A small limit switch tells a heat press that it is closed, and this piece holds it against the inner face of a column plate. From the arm's pivot, x forward and z up, the column has M3 screws at (10, 44) and (18, 67). The switch's two M3 fixings belong at (14.8, -23.8) and (37, -34.1), and its height must be adjustable by 2 mm up and down. A hub of 20 mm diameter turns round the pivot right beside the column. The arm's side swings past 7 mm from the column's face. The switch needs only a few newtons. 2,000 presses are built a year, for indoor use.

The fixings lie above the pivot and the switch below it, so the bracket has to pass the turning hub. I make it a flat strip of 2 mm mild steel that jogs round the pivot. Its edge stays 12 mm from the axis, which clears the hub by 2 mm. Being flat, it leaves 5 mm to the swinging arm.

Two upright slots, 3.4 mm wide with 4 mm between end centres, give the 2 mm of adjustment each way. The switch hangs on two studs pressed into 3 mm holes. Their heads are flush, so the bracket still lies flat on the column, where there is no room for a screw head.

A few newtons ask nothing of 2 mm steel. The piece is laser cut with 3 mm corner radii and zinc plated, and the studs go in afterwards.

The part in CadQuery (millimetres):

```python
"""Switch bracket. x runs forward and y up, from the press's origin, not from the arm's pivot, which is at ARM_PIVOT.
The face at z = THIN lies on the column."""

import cadquery as cq

THIN = 2
CLEAR = {3: 3.4, 4: 4.5, 6: 6.6, 8: 9}
ARM_PIVOT = (-332, 252)
CHEEK_R = 20
LIMIT_BODY = (27.8, 15.9, 10.3)
LIMIT_PITCH = (22.2, 10.3)
PLUNGER_X = 9.1
PLUNGER_OUT = 2.8
PLUNGER_PRESS = 1.8
PLUNGER_U = 35
LIMIT_AT = (ARM_PIVOT[0] + PLUNGER_U - PLUNGER_X, ARM_PIVOT[1] - CHEEK_R + PLUNGER_PRESS - PLUNGER_OUT - LIMIT_BODY[1] / 2)
LIMIT_HOLES = [(LIMIT_AT[0] + s * LIMIT_PITCH[0] / 2, LIMIT_AT[1] - s * LIMIT_PITCH[1] / 2) for s in (-1, 1)]
SWITCH_HOLES, SWITCH_SET = [(-322, 296), (-314, 319)], 2  # slots in the bracket set the switch this far up or down
BRACKET = [(-323, 211), (-289, 211), (-289, 230), (-307, 270), (-307, 327), (-329, 327), (-329, 285), (-320, 268), (-320, 242), (-323, 235)]

bracket = (
    cq.Workplane("XY")
    .polyline(BRACKET)
    .close()
    .extrude(THIN)
    .edges("|Z")
    .fillet(3)
    .faces(">Z")
    .workplane(origin=(0, 0, THIN))
    .pushPoints(SWITCH_HOLES)
    .slot2D(2 * SWITCH_SET + CLEAR[3], CLEAR[3], 90)
    .cutThruAll()
    .pushPoints(LIMIT_HOLES)
    .hole(3)
)

result = bracket
```
